- Closes a small tilting camera housing from behind, and holds the camera forward on its seat.
- Datum: centre of the tilt axis; y aft, x left, z up with the lens level.
- Front half: joint at y = 0, outline 17.4 × 16.4 mm, inner faces at z ±7.1. Holes for 1.4 mm thread-forming screws at x ±5.95, 4.5 mm deep; the screws are 5 mm long under the head, of which the point takes 1.1 mm.
- Camera: back at y −1, with a foam pad 4 × 4 × 1.5 mm on it, to be squeezed by a third.
- Flat cable: 5.1 × 0.4 mm, centred at x −1.7, z 3.6, in a glued sleeve of 5.85 × 1.15 mm.
- Pivot: bearings 3.2 mm across at both sides, from x ±9.5 to ±10.75. The housing turns 90° each way, to a fixed 30° wedge below the axis on the right. An O-ring of 3 × 1.2 mm on the left trunnion, squeezed to 0.8 mm between the housing and the bearing's face, holds the tilt by friction.
- Room to swing: 10 mm radius behind the axis.
- 100,000 needed yearly.

The room behind the axis decides the outline. The back lies at 7.2 mm, and its top and bottom edges are rounded to 3.8 mm, so the corners sweep a radius of 9.3 mm inside the 10 mm allowed.

It is injection moulded in ABS with 1.1 mm walls and drawn along the lens. Half of each 3 mm trunnion belongs to this piece, as does a share of the stop lug on the right.

A 2.6 mm post runs from the back wall to the joint plane. The camera's back is 1 mm ahead of that, so the 1.5 mm pad is squeezed to 1 mm. Two lips reach 1 mm into the front half with 0.1 mm of clearance and line up the halves.

The screws sit deep in tubes, with their heads 1.2 mm behind the joint. A 5 mm screw then reaches 3.8 mm into the front half, with 2.7 mm of full thread behind its point, and nothing sticks out as the pod swings. The cable's sleeve is glued in a slot of 5.9 × 1.2 mm.

CAD program (build123d, mm):

```python
"""Pod rear."""

import functools
import math
from build123d import *

WALL = 1.1
DRAFT = 1.0
LEAN = math.tan(math.radians(DRAFT))
NOSE_HALF = 9.5
POD_SWING = 90
POD_HALF, POD_HIGH, POD_FRONT, POD_BACK = 8.7, 8.2, 7.2, 7.2
POD_FRONT_R, POD_BACK_R, POD_EDGE_R = 5.8, 3.8, 2
TRUNNION_D = 3
TRUNNION_END = 10.45
COLLAR_D = 4.8
STOP_R = 5.6
STOP_HALF = 15
POD_SCREW_X, POD_SCREW_Y = 5.95, 1.2
CAMERA_BACK = -1
PAD_T = 1.5
PAD_SQUEEZE = 0.5
FLEX_X = -1.7
FLEX_Z = 3.6
FLEX_SLOT = (5.9, 1.2)
CLEAR_D = 1.6
HEAD_ROOM = 3.1


def level(z):
    return Plane.XY.offset(z)


def pin(x, y, z0, z1, d, taper=DRAFT):
    """A boss, peg or cored hole of diameter d at z0 that narrows toward z1."""
    foot = Plane((x, y, z0), z_dir=(0, 0, math.copysign(1, z1 - z0)))
    if not taper:
        return Solid.make_cylinder(d / 2, abs(z1 - z0), foot)
    return Solid.make_cone(d / 2, d / 2 - abs(z1 - z0) * math.tan(math.radians(taper)), abs(z1 - z0), foot)


def block(x0, x1, y0, y1, z0, z1, taper=0):
    """A rib, pad or pocket of these sizes at z0 that narrows toward z1."""
    inset = abs(z1 - z0) * math.tan(math.radians(taper))
    rims = [Wire.make_polygon([(x0 + k, y0 + k, z), (x1 - k, y0 + k, z), (x1 - k, y1 - k, z), (x0 + k, y1 - k, z)]) for z, k in ((z0, 0), (z1, inset))]
    return Solid.make_loft(rims, ruled=True) if taper else Solid.make_box(x1 - x0, y1 - y0, abs(z1 - z0), Plane((x0, y0, min(z0, z1))))


def both(shape):
    return [shape, shape.mirror(Plane.YZ)]


def sector(r0, r1, middle, half):
    """A piece of a ring about the origin of a sketch, half degrees to each side of middle."""
    with BuildSketch() as sketch:
        with BuildLine():
            outer = CenterArc((0, 0), r1, middle - half, 2 * half)
            inner = CenterArc((0, 0), r0, middle - half, 2 * half)
            Line(inner @ 0, outer @ 0)
            Line(inner @ 1, outer @ 1)
        make_face()
    return sketch.sketch


def pod_half(way, wall=0.0):
    """The front (-1) or rear (1) half of the pod's block; with a wall, its hollow."""
    deep, corner = (POD_FRONT, POD_FRONT_R) if way < 0 else (POD_BACK, POD_BACK_R)
    deep, high, half = deep - wall, POD_HIGH - wall, POD_HALF - wall
    with BuildPart() as part:
        with BuildSketch(Plane.YZ) as side:
            Polygon(*[(way * y, z) for y, z in ((-wall, -high), (deep, deep * LEAN - high), (deep, high - deep * LEAN), (-wall, high))][::way], align=None)
            fillet(side.vertices().filter_by(lambda v: way * v.X > 1), corner - wall)
        extrude(amount=POD_HALF + 1, both=True)
        with BuildSketch(level(-10)):
            Polygon(*[(x, way * y) for x, y in ((half + 2 * LEAN, -2), (half - 10 * LEAN, 10), (10 * LEAN - half, 10), (-half - 2 * LEAN, -2))][::way], align=None)
        extrude(amount=20, mode=Mode.INTERSECT)
        fillet(part.edges().filter_by(lambda e: abs(e.center().X) > half - 0.5 and way * e.center().Y > 0.2 - wall), POD_EDGE_R - wall)
    return part.part


def along_y(x, z, y0, y1, d, taper=DRAFT):
    """A boss or cored hole in the pod, of diameter d at y0, that narrows toward y1."""
    return pin(x, -z, y0, y1, d, taper).rotate(Axis.X, -90)


def pod_pivot(way):
    """This half's share of the trunnions, and of the collar and the stop lug on the right one"""
    side, gap = Plane.YZ.offset(0.5 - POD_HALF), NOSE_HALF - POD_HALF + 0.5
    with BuildPart() as part:
        with BuildSketch(side):
            Circle(COLLAR_D / 2)
        extrude(amount=-gap)
        with BuildSketch(side):
            add(sector(2, STOP_R, 90, 180 - POD_SWING - STOP_HALF))
        extrude(amount=0.15 - gap)
        with BuildSketch(side):
            Circle(TRUNNION_D / 2)
        journal = extrude(amount=POD_HALF - 0.5 - TRUNNION_END)
        mirror(journal, Plane.YZ)
        add(block(-15, 15, *sorted((0, -way * 10)), -10, 10), mode=Mode.SUBTRACT)
    return part.part


@functools.cache
def make_pod_rear():
    with BuildPart() as part:
        add(pod_half(1))
        add(pod_half(1, WALL), mode=Mode.SUBTRACT)
        add(pod_pivot(1))

        # sunk screws, a post that presses the camera's pad, lips that locate the front half, and the slot for the flat cable
        add([tube & pod_half(1, WALL / 2) for tube in both(along_y(POD_SCREW_X, 0, POD_BACK, 0, HEAD_ROOM + 2.2, 0.5))])
        add(along_y(0, 0, POD_BACK - WALL / 2, CAMERA_BACK + PAD_T - PAD_SQUEEZE, 2.6))
        for way in (1, -1):
            add(block(-1.6, 1.6, -POD_HIGH, WALL + 1.2 - POD_HIGH, POD_BACK, 0, 0.5).rotate(Axis.X, -90).rotate(Axis.Y, 90 - 90 * way) & pod_half(1, WALL / 2))
            add(block(-1.5, 1.5, -1, 0, *sorted((way * (POD_HIGH - WALL - 1.1), way * (POD_HIGH - WALL - 0.1)))))
        add(both(along_y(POD_SCREW_X, 0, POD_BACK + 1, POD_SCREW_Y, HEAD_ROOM + 0.05, 0.5)), mode=Mode.SUBTRACT)
        add(both(along_y(POD_SCREW_X, 0, 0, POD_SCREW_Y, CLEAR_D, 0)), mode=Mode.SUBTRACT)
        wide, high = FLEX_SLOT
        add(block(FLEX_X - wide / 2, FLEX_X + wide / 2, POD_BACK - 3, POD_BACK + 1, FLEX_Z - high / 2, FLEX_Z + high / 2), mode=Mode.SUBTRACT)
    return part.part


result = make_pod_rear()
```
